Three insulated phase cores enter a motor's housing through a slot under a cable outlet. The joint has to keep out a water jet, and no core may rub on the slot's metal edges. Measure from the centre of the outlet's seal recess, on the housing's flat top, with x rearward and y across.
- Recess in the outlet's underside: 1.1 mm deep, running round an opening of 13.6 (x) x 15.8 mm (y), 1.4 mm wide.
- Slot: 6.2 (x) x 12.6 mm (y), corner radius 1.7 mm, centred at (4.1, 1.5), edge broken by 0.2 mm. It breaks into a round bore of radius 18.3 mm whose axis lies 20 mm below the top and 6.3 mm to the +y side of the outlet's centre.
- Cores: three, 1.6 mm across.
- Up to 95 °C, IP65. 20,000 a year.

The slot's rear edge lies at x = 7.2, while the recess starts at 6.8. A separate grommet would run under the seal there and lift it. So bead and grommet are one piece, compression-moulded in NBR.

The bead is 1.2 mm wide and 1.4 mm high, with a rounded top. The recess squeezes it by 0.3 mm, about a fifth, and leaves 0.2 mm for it to spread. Behind the slot it has only 0.6 mm of flat housing to seal on, which is the weak place.

The grommet lines the slot with a wall of 0.8 mm and leaves 4.6 x 11 mm for the three cores. A lip of 0.6 mm on top stops it from being pulled through. Its lower end follows the bore and stands 0.15 mm proud, so the cores meet rubber there too.

CAD program (CadQuery, mm):

```python
"""Power gasket. The bead carries a grommet that lines the housing's slot down to the bore, so that no core touches metal."""

import cadquery as cq

FRAME = 40
HALF = FRAME / 2
REGISTER_D = 36.6
GASKET_T = 1.4
GASKET_W = 1.2
GASKET_R = 0.9
GASKET_BEAD_R = 0.55
POWER_AT = (37, -6.3, FRAME)
POWER_GASKET, POWER_GASKET_X = (13.6, 15.8), 0.7
POWER_WAY, POWER_WAY_AT, POWER_WAY_R = (12.6, 6.2), (-4.8, 41.8), 1.7  # slot in the housing
GROMMET_WALL, GROMMET_LIP, GROMMET_PROUD = 0.8, 0.6, 0.15


def rounded_outline(opening, radius, margin=0):
    return (
        cq.Sketch()
        .rect(opening[0] + 2 * margin, opening[1] + 2 * margin)
        .vertices()
        .fillet(radius + margin)
        .reset()
    )


def gasket(opening):
    """A bead of D section, at its free height: the recess squeezes it by a fifth."""
    hole = cq.Workplane("XY").placeSketch(rounded_outline(opening, GASKET_R)).extrude(GASKET_T)
    return (
        cq.Workplane("XY")
        .placeSketch(rounded_outline(opening, GASKET_R, GASKET_W))
        .extrude(GASKET_T)
        .cut(hole)
        .faces(">Z")
        .edges()
        .fillet(GASKET_BEAD_R)
    )


x, y = POWER_WAY_AT[1] - POWER_AT[0] - POWER_GASKET_X, POWER_WAY_AT[0] - POWER_AT[1]
width, length = POWER_WAY
way = cq.Workplane("XY", origin=(x, y, 0))

bore = (
    cq.Workplane("YZ", origin=(0, -POWER_AT[1], -HALF))
    .circle(REGISTER_D / 2 - GROMMET_PROUD)
    .extrude(HALF, both=True)
)
lip = way.placeSketch(rounded_outline((length, width), POWER_WAY_R, GROMMET_LIP)).extrude(GROMMET_WALL)
passage = way.placeSketch(rounded_outline((length, width), POWER_WAY_R, -GROMMET_WALL)).extrude(HALF, both=True)

result = (
    way.placeSketch(rounded_outline((length, width), POWER_WAY_R))
    .extrude(-HALF / 2)
    .cut(bore)
    .union(lip)
    .cut(passage)
    .union(gasket(POWER_GASKET))
)
```
